Three lines run side by side at 2.5 mm pitch through a robot's hollow shaft: a 2 mm vacuum tube between two 2.7 mm sensor cables. They must be held at four places against flat plates, each with two M3 threads in it or behind it, 16 mm apart across the lines; at some places only the tube or only the cables are present. Between two of the clamps the lines are twisted by up to 182° either way over about 170 mm, and they must neither slip nor be pinched shut. Where a clamp hangs under its plate, the floor comes within 5.1 mm of that plate at the bottom of the lift. One design should serve all four places, 480 pieces a year.

With 480 a year, one pattern for every place is worth more than a closer fit at each. The clamp is a 9 x 25 x 3.6 mm block, milled from 6061 bar and anodised.

Three grooves lie side by side in its flat face. The outer two are 2.4 mm deep for the 2.7 mm cables. The middle one is 1.8 mm deep for the 2 mm tube. Each line is therefore squeezed by about a tenth of its thickness, which grips it and leaves the tube open. Since every groove has its own depth, the clamp still works when a neighbour is missing.

Countersunk M3 screws keep the outer face flush, so 1.5 mm remains to the floor at the lowest point. Above the deepest grooves 1.2 mm of metal is left.

The part in CadQuery (millimetres):

```python
"""Line clamp."""

import cadquery as cq

CLEAR = {2: 2.4, 2.5: 2.9, 3: 3.4, 4: 4.5, 5: 5.5}  # clearance holes
SINK = {2: 4.6, 3: 6.8}  # countersinks for ISO 10642 heads
CLIP_DEEP = 1.8
SENSOR_CABLE = 2.7
LINE_PITCH = 2.5
LINE_GRIP = 2.4
GROOVE_PLAY = 0.2
LINE_CLAMP, LINE_CLAMP_SCREWS = (9, 25, 3.6), [(0, -8), (0, 8)]  # along the lines, across them, high
ON = (True, True, False)


def groove(y, wide, deep):
    return cq.Workplane("XY").box(2 * LINE_CLAMP[0], wide, deep, centered=ON).translate((0, y, 0))


def line_grooves(y):
    grooves = groove(y, 2 * LINE_PITCH, CLIP_DEEP)
    for side in (-1, 1):
        grooves = grooves.union(groove(y + side * LINE_PITCH, SENSOR_CABLE + GROOVE_PLAY, LINE_GRIP))
    return grooves


clamp = (
    cq.Workplane("XY")
    .box(*LINE_CLAMP, centered=ON)
    .cut(line_grooves(0))
    .faces(">Z")
    .workplane(origin=(0, 0, LINE_CLAMP[2]))
    .pushPoints(LINE_CLAMP_SCREWS)
    .cskHole(CLEAR[3], SINK[3], 90)
)

result = clamp
```
